Between the base and the body of our indoor robot runs a visible band that closes the joint. We need 200 a year.

Datum: the robot's vertical axis, heights from the floor. The band stands on an ABS ring whose ledge, at 287 mm, is flat from radius 205.5 to 208 and then rounds off. Inside the ledge a collar rises to 295 mm, tapering from radius 205.5 to 203.

The body covers above lie on one surface: radius 197 down to height 370, then flaring on a tangent arc to 209.5 at 287. Their lower edge is level at 306.6 mm round the rear half. From the sides it climbs toward the front at 13°. The band must continue their surface with an even narrow gap.

It is fitted from above before the body goes on, carries only itself, and is wiped with disinfectant. No fixings may show.

A surface that curves both round and up cannot be bent from flat sheet, so the band is vacuum-formed in ABS, with a wall of 3 mm. On a mould about 80 mm high the sheet stretches to some 1.6 times its area and thins to match, so it must start at about 5 mm. The band narrows upward all the way, which lets it leave the mould. One closed ring avoids seams and can simply be lowered over the collar.

Two routed cuts finish it. The foot is level at 287.1 mm, leaving 0.1 mm for adhesive. The upper edge is level at 306 mm behind and rises at 13° to about 352 mm in front, 0.6 mm from the covers.

ABS on ABS bonds well, so there are no screws. The wall's inner radius at the foot is 206.3 mm, about 0.8 mm outside the collar, which centres it roughly. Only about 2 mm of the foot rests on the flat ledge. That is narrow, but the band carries nothing except its own weight.

The part in build123d (millimetres):

```python
"""Shoulder."""

import functools
import math
from build123d import *

WALL = 3  # formed and hot-bent ABS
BOND = 0.1
BASE_R = 225
RING_Z1 = 287
BODY_R, FLARE_R, FLARE_Z = 197, 209.5, 370  # the barrel flares below FLARE_Z, to FLARE_R on the ring
SHOULDER_Z, SHOULDER_RISE = 306, 13  # level behind, rising toward the front at this angle
ROOF_Z = 970


def tan(degrees):
    return math.tan(math.radians(degrees))


def outline(corners):
    """A face through corners (x, y), or (x, y, radius) where it is rounded."""
    with BuildSketch(mode=Mode.PRIVATE) as sketch:
        Polygon(*[c[:2] for c in corners], align=None)
        for x, y, r in (c for c in corners if len(c) == 3):
            fillet(sketch.vertices().sort_by_distance((x, y, 0))[0], r)
    return sketch.sketch


@functools.cache
def barrel(wall=0):
    """The one surface on which shoulder and body shells lie."""
    rise, out = FLARE_Z - RING_Z1, FLARE_R - BODY_R
    sweep = (rise ** 2 + out ** 2) / (2 * out)
    foot = RING_Z1 - 10
    foot_r = BODY_R + sweep - math.sqrt((sweep + wall) ** 2 - (FLARE_Z - foot) ** 2)
    with BuildPart() as body:
        with BuildSketch(Plane.XZ):
            with BuildLine():
                Polyline((foot_r, foot), (0, foot), (0, ROOF_Z), (BODY_R - wall, ROOF_Z), (BODY_R - wall, FLARE_Z))
                TangentArc((BODY_R - wall, FLARE_Z), (foot_r, foot), tangent=(0, -1))
            make_face()
        revolve(axis=Axis.Z)
    return body.part


with BuildPart() as shoulder:
    add(barrel())
    add(barrel(WALL), mode=Mode.SUBTRACT)
    foot = RING_Z1 + BOND
    side = [(-BASE_R, foot), (BASE_R, foot), (BASE_R, SHOULDER_Z), (0, SHOULDER_Z), (-BASE_R, SHOULDER_Z + BASE_R * tan(SHOULDER_RISE))]
    extrude(Plane.YZ * outline(side), BASE_R, both=True, mode=Mode.INTERSECT)

result = shoulder.part
```
